- Dry housing of a 19 W underwater lamp for 300 m (3 MPa). Three per vehicle, 120 a year.
- Datum: the window's inner face; distances run backward.
- Window: 56 × 5 mm, sealed by a 50 × 2 mm O-ring on its inner face, held by a bezel with an M58 × 1.5 female thread that ends at 13 mm.
- Reflector: hangs by a rim 45.9 mm across, whose underside lies at 3.2 mm.
- LED board: 44 mm across, back face at 24 mm, two M3 screws 34 mm apart. It sits on a 24 mm thermal pad squeezed to 0.4 mm.
- LED driver: 32 × 20 × 13 mm, behind the board and wired to it.
- Saddle and clamps: grip a 60 mm diameter from 19 to 83 mm.
- Rear cap: spigot for a 54 mm bore with a 2.5 mm O-ring at about 95 to 98 mm, 66 mm flange seated at 110 mm, four radial M3 screws at 105 mm.

The body must carry heat out and pressure in, so it is turned from 6061-T6.

An 8 mm partition divides it. The LED board sits on the front, the driver behind, and an 8 mm hole passes the wires. The partition leads 19 W straight to the wetted wall. The heat enters over the 24 mm pad, so 19 / (4π × 167 × 0.008) × (1 + 2 ln(30 / 12)) is about 3 K from middle to rim.

The wall over the driver is 3 mm. Its inner hoop stress is 2 × 3 × 30² / (30² − 27²) = 32 MPa.

The window seats on a narrow ring between 46 and 50 mm, with the O-ring just outside it. At depth the ring bears about 27 MPa. A ledge inside it holds the reflector clear of the board.

At the rear the body grows to 66 mm, which gives the countersunk screws 5.2 mm of wall. The mouth there is 1.6 mm wider than the bore, and a ramp follows, so the cap's O-ring passes the screw holes without being cut.

The model, in CadQuery:

```python
"""Lamp body. z points forward from the bezel's front rim; the window's inner face, the brief's datum, is at z = -8."""

from math import cos, radians, sin
import cadquery as cq

CLEARANCE = 3.4  # M3
SINK = 2.24  # ISO 10642 head, in diameters

MOUTH, MOUTH_L, RAMP, MOUTH_SCREW = 1.6, 8, 2.2, 5

GLASS_PLAY = 0.1  # a glass rides on its O-ring until the sea presses it onto the metal
LAMP_D = 60
LAMP_M = 58
LAMP_TAIL_D = 66
LAMP_BORE = 54
LAMP_END = -118
LAMP_GLASS_Z = -8
LED_Z = -32
LAMP_WALL_Z = -40
PAD_D, PAD_T = 25, 0.4  # recess for the thermal pad under the LEDs
LED_BOARD_D, LED_SCREWS, LED_LEAD = 44, [(17, 0), (-17, 0)], (0, 17)
LEDGE_D = LED_BOARD_D + 0.4
LEDGE_Z = LAMP_GLASS_Z - 3.2

MOUTH_D = LAMP_BORE + MOUTH
RIM_Z = LAMP_GLASS_Z - GLASS_PLAY
SHOULDER_Z = LAMP_GLASS_Z - 1.5

# The turned half section as (radius, z), with its chamfers
LAMP_BODY = [
    (25, RIM_Z),
    (25, SHOULDER_Z),
    (LAMP_M / 2 - 1, SHOULDER_Z),
    (LAMP_M / 2, SHOULDER_Z - 1),
    (LAMP_M / 2, -19),
    (55.5 / 2, -19),
    (55.5 / 2, -22),
    (LAMP_D / 2, -22),
    (LAMP_D / 2, -94),
    (LAMP_TAIL_D / 2 - 1.5, -94),
    (LAMP_TAIL_D / 2, -94 - 1.5),
    (LAMP_TAIL_D / 2, LAMP_END + 0.3),
    (LAMP_TAIL_D / 2 - 0.3, LAMP_END),
    (MOUTH_D / 2 + 0.5, LAMP_END),
    (MOUTH_D / 2, LAMP_END + 0.5),
    (MOUTH_D / 2, LAMP_END + MOUTH_L),
    (LAMP_BORE / 2, LAMP_END + MOUTH_L + RAMP),
    (LAMP_BORE / 2, LAMP_WALL_Z),
    (0, LAMP_WALL_Z),
    (0, LED_Z - PAD_T),
    (PAD_D / 2, LED_Z - PAD_T),
    (PAD_D / 2, LED_Z),
    (LEDGE_D / 2, LED_Z),
    (LEDGE_D / 2, LEDGE_Z),
    (23, LEDGE_Z),
    (23, RIM_Z - 0.3),
    (23 + 0.3, RIM_Z),
]

piece = cq.Workplane("XZ").polyline(LAMP_BODY).close().revolve(360, (0, 0), (0, 1))

# Radial countersunk screws that keep the cap in its tube
for angle in (45, 135, 225, 315):
    x, y = cos(radians(angle)), sin(radians(angle))
    spot = cq.Plane(
        origin=(LAMP_TAIL_D / 2 * x, LAMP_TAIL_D / 2 * y, LAMP_END + MOUTH_SCREW),
        xDir=(0, 0, 1),
        normal=(x, y, 0),
    )
    piece = piece.copyWorkplane(cq.Workplane(spot)).cskHole(
        CLEARANCE, SINK * 3, 90, depth=(LAMP_TAIL_D - MOUTH_D) / 2 + 0.5
    )

# M3 screws and lead of the LED board, through the wall
led_holes = (
    cq.Workplane("XY", origin=(0, 0, LAMP_WALL_Z))
    .pushPoints(LED_SCREWS)
    .circle(3 / 2)
    .extrude(LED_Z - LAMP_WALL_Z)
    .pushPoints([LED_LEAD])
    .circle(8 / 2)
    .extrude(LED_Z - LAMP_WALL_Z)
)

result = piece.cut(led_holes)
```
